- Ends a pump pipe on an ultra-high-vacuum electron gun, so that an ion pump can be bolted on.
- Datum: the mating face and the pipe's axis.
- Pump side: CF40 to ISO 3669, 70 mm across and 12.7 mm thick. Flat copper gasket in a 48.3 mm recess, knife tip at 41.9 mm, six M6 × 20 screws on 58.7 mm into the pump's tapped flange. Two holes lie on the vertical centre line.
- Pipe side: stainless tube, 31.75 mm outside and 28.55 mm bore, ending 5 mm behind the mating face.
- The pump has its own support; the joint carries gasket load and air pressure.
- Baked to 150 °C; no trapped gas may open into the vacuum.
- 180 a year.

The standard settles the outer form. What remains open is the weld, the material and how the knife is cut.

The material is 304L, whose low carbon suits a welded joint that is baked. The blank and its knife are turned, so that the tool marks run round the seal. The bolt holes are made on the mill.

From the back, a 31.75 mm socket runs 7.7 mm deep and stops 5 mm short of the face. The pipe locates itself there, and its bore runs on flush at 28.55 mm. The seam lies only 5 mm inside an open bore, so it can be welded from the vacuum side. The gap round the pipe then opens to the air, not to the vacuum.

The knife tip stands 0.65 mm below the face and its recess 1.2 mm, so a bench cannot blunt it. Six 6.6 mm holes leave the screws 20 − 12.7 = 7.3 mm of thread in the pump.

The part in CadQuery (millimetres):

```python
"""Ion pump flange. CF40."""

from math import radians, tan
import cadquery as cq

CLEARANCE = {2: 2.4, 2.9: 3.4, 3: 3.4, 4: 4.5, 4.2: 4.8, 5: 5.5, 6: 6.6, 8: 8.4, 10: 11}
KNIFE_DEPTHS, KNIFE_ANGLE = (0.65, 1.2), 20  # edge and floor of a CF flange, ISO 3669

ION_PIPE_D = 31.75
ION_PIPE_BORE = 28.55


def knife_edge(wall, tip):
    """The gasket recess of a CF flange, by the diameters of its wall and knife tip."""
    edge, floor = KNIFE_DEPTHS
    root = tip / 2 + (floor - edge) / tan(radians(KNIFE_ANGLE))
    return (
        cq.Workplane("XZ")
        .polyline([(0, 0), (wall / 2, 0), (wall / 2, -floor), (root, -floor), (tip / 2, -edge), (tip / 2 - 0.2, -floor), (0, -floor)])
        .close()
        .revolve(360, (0, 0, 0), (0, 1, 0))
    )


part = (
    cq.Workplane("XY")
    .circle(70 / 2)
    .circle(ION_PIPE_BORE / 2)
    .polarArray(58.7 / 2, 30, 360, 6)
    .circle(CLEARANCE[6] / 2)
    .extrude(-12.7)
    .faces("<Z")
    .workplane(origin=(0, 0, 0))
    .hole(ION_PIPE_D, 12.7 - 5)
    .cut(knife_edge(48.3, 41.9))
)

result = part
```
